- Holds the pivot bushes in a hanger from which a motion seat swings ±28°.
- The hanger is a steel tube, 40 mm wide and 20 mm thick. The sleeve crosses its thickness and is welded in at both faces, in a 1.5 mm chamfer round the tube's hole; the welds are dressed flush. Datum: the pivot axis, on the tube's centreline.
- Two bronze bushes are pressed in, one from each side. Each has a 16.04 mm shank, 9 mm long, and a flange of 22 mm that must bear fully on steel.
- The second hanger's pivot is 562 mm away, and the two must share one axis.
- Load: about 1.4 kN across the axis, from half the rider and seat and the full push of the tilting cylinder.
- Indoors; greased at assembly.
- Two a year.

Without a sleeve, the bushes would sit only in the tube's thin walls. A plain ring through the tube supports them over their full length. It is 20 mm long, flush with both faces, and 22 mm outside, so that each flange bears right to its edge.

The finished bore is 16 mm, a press fit for the bushes, with 0.5 mm chamfers to start them. That leaves 3 mm of wall. The pressure is low: 1,400 N / (2 × 9 × 16) mm² = 4.9 MPa. The bushes leave 2 mm between them, which holds grease.

It is turned from S355, which welds to the hanger. Welding pulls the bore, so both sleeves are reamed in line once the frame is finished. A bore turned to 16 mm would leave the reamer nothing to cut. It is therefore turned to 15.5 mm, and the reamer, which brings it to 16 mm, can true a bore that lies up to 0.25 mm off the common axis. The chamfers are turned 0.75 mm wide and open to 17 mm, so that 0.5 mm of them is left after reaming.

The model, in FreeCAD:

```python
"""Pivot sleeve."""

import FreeCAD as App
import Part
from FreeCAD import Vector

CRADLE_TUBE = (40, 20, 4, 5)
CRADLE_T = CRADLE_TUBE[1]
PIVOT_SLEEVE_D = 22
BUSH_D = 16
LEAD_IN = 0.5
REAMING = 0.5  # left on the bore's diameter, for reaming both sleeves in line after welding


def ring(bore, outside, height):
    return Part.makeCylinder(outside / 2, height).cut(Part.makeCylinder(bore / 2, height))


def rims(part, d):
    """The round edges of one diameter, for a lead-in."""
    return [edge for edge in part.Edges if isinstance(edge.Curve, Part.Circle) and abs(2 * edge.Curve.Radius - d) < 1e-6]


part = ring(BUSH_D - REAMING, PIVOT_SLEEVE_D, CRADLE_T)
part = part.makeChamfer(LEAD_IN + REAMING / 2, rims(part, BUSH_D - REAMING))  # LEAD_IN is left after reaming

result = part
Part.show(result)
```
